- Job: hold the fixed end of a hydraulic cylinder above the tip of a steel outrigger. The cylinder swings a painting arm.
- Datum: underside of the outrigger, a 40 mm square tube with 3 mm walls. A 22 mm hole goes straight down through both walls.
- Above: a clevis with a flat foot, 64 mm above the datum. An M12 screw comes down through it and reaches 18 mm below that foot.
- The cylinder's line of force runs along the tube, 80 mm above the datum.
- Load: 5.4 kN push and 4.0 kN pull in normal work; short peaks of 12 kN when the arm runs into its end stop.
- Paint mist and solvent. The post stays on the tube for life.
- Five a year.

The force acts 40 mm above the tube, so a peak brings 12 kN × 40 mm = 480 N·m to the tube's top wall. A 28 mm round section there, less the screw's drilled hole, sees about 227 MPa. That suits S355, whose yield is 345 MPa at this thickness.

Below, the post steps down to 21.8 mm and passes through both walls, so the tube holds it at two heights. The step rests on the top wall and sets the clevis's height without a jig. It must also be welded all round: the 21.8 mm spigot alone, with the end of the screw's hole in it, would see about 500 MPa at a peak.

The M12 thread is 22 deep, 4 more than the screw reaches. All of it is round, so it is turned from bar, tapped, welded in and painted with the frame.

The model, in CadQuery:

```python
"""Anchor post. Welded through the outrigger's tip; the swing cylinder's clevis is screwed onto it."""

from math import radians, tan
import cadquery as cq

DECK_Z = 760
OUTRIGGER = 40
CRANK_Z = 840
CLEVIS_T = 8
BIG_EYE_BALL = 16    # rod ends ISO 12240-4 K
COARSE = {3: 0.5, 4: 0.7, 5: 0.8, 6: 1, 8: 1.25, 10: 1.5, 12: 1.75}
DRILL_POINT = tan(radians(31))


def tapped(z, d, depth):
    """Under a blind thread the tap drill goes three pitches deeper; a blind hole ends in the drill's point."""
    pitch = COARSE[d]
    core = d - pitch
    end = depth + 3 * pitch
    return (
        cq.Workplane("XZ")
        .polyline([
            (0, z),
            (d / 2, z),
            (d / 2, z - depth),
            (core / 2, z - depth),
            (core / 2, z - end),
            (0, z - end - core / 2 * DRILL_POINT),
        ])
        .close()
        .revolve(360, (0, 0, 0), (0, 1, 0))
    )


CLEVIS_Z = BIG_EYE_BALL / 2 + CLEVIS_T

top = CRANK_Z - CLEVIS_Z - DECK_Z
post = (
    cq.Workplane("XZ")
    .polyline([
        (0, 0),
        (21.8 / 2 - 0.5, 0),
        (21.8 / 2, 0.5),
        (21.8 / 2, OUTRIGGER),
        (28 / 2, OUTRIGGER),
        (28 / 2, top - 0.5),
        (28 / 2 - 0.5, top),
        (0, top),
    ])
    .close()
    .revolve(360, (0, 0, 0), (0, 1, 0))
    .cut(tapped(top, 12, 22))
)

result = post
```
